The start button of a robot vacuum needs a lit border, which must also keep the button from coming out. Take the deck under the button as z = 0 and the button's centre as origin. The glossy top panel lies from z = 7 to 9 and has an opening of 38.3 x 20.3 mm with full-round ends. The button has a flange of 37 x 19 mm, whose top rests at z = 6, and above it a body of 34.4 x 16.4 mm that comes up level with the panel. Both have full-round ends. A spring lifts it with 0.8 N, and it moves down 1 mm. Two lamps shine up through 6 mm holes in the deck, 9 mm to either side of centre on the long axis. The panel is screwed down last. Indoor use; 100,000 a year.

Light has to reach the surface evenly and the button has to stop somewhere, so one piece does both. I mould it in diffusing polycarbonate, which hides the two lamps as separate spots.

Below the panel it is a skirt 7 mm high with a wall of 1.7 mm. It stands on the deck, and its shoulder reaches about 1.4 mm under the panel all round. The panel traps it, so it needs no screw or glue.

Above the shoulder a band of 38 x 20 mm fills the opening with 0.15 mm to spare on each side and ends flush. It shows as a line 1.6 mm wide. Its inner opening is 34.8 x 16.8 mm, which leaves the button 0.2 mm a side. The step under this band, at z = 6, overlaps the flange by 1.1 mm and is the button's upper stop.

Skirt and cavity taper by 0.6° and the piece draws straight up and down, without slides.

The model, in OpenSCAD:

```openscad
// Light ring. Z counts from the floor under the robot, so the deck, z = 0 in the brief, lies at z = 71. The long axis is Y.

$fn = 96;

WALL = 2.0;
DRAFT = 0.6;
HEIGHT = 80;
DECK_Z = 71;
BUTTON_W = 20;
BUTTON_L = 38;
RING_W = 1.6;
eps = 0.01;

// The button's outline, grown, at z0, drawn up to z1 and narrowing by the draft.
module button_prism(grow, z0, z1, draft = DRAFT) {
    reach = (BUTTON_L - BUTTON_W) / 2;
    r = BUTTON_W / 2 + grow;
    h = z1 - z0;
    hull()
        for (y = [-reach, reach])
            translate([0, y, z0])
                cylinder(h = h, r1 = r, r2 = r - h * tan(draft));
}

difference() {
    union() {
        button_prism(1.6, DECK_Z, HEIGHT - WALL);
        button_prism(0, HEIGHT - WALL - eps, HEIGHT, 0);
    }
    button_prism(-0.1, DECK_Z - eps, HEIGHT - 3);
    button_prism(-RING_W, HEIGHT - 3 - eps, HEIGHT + eps, 0);
}
```
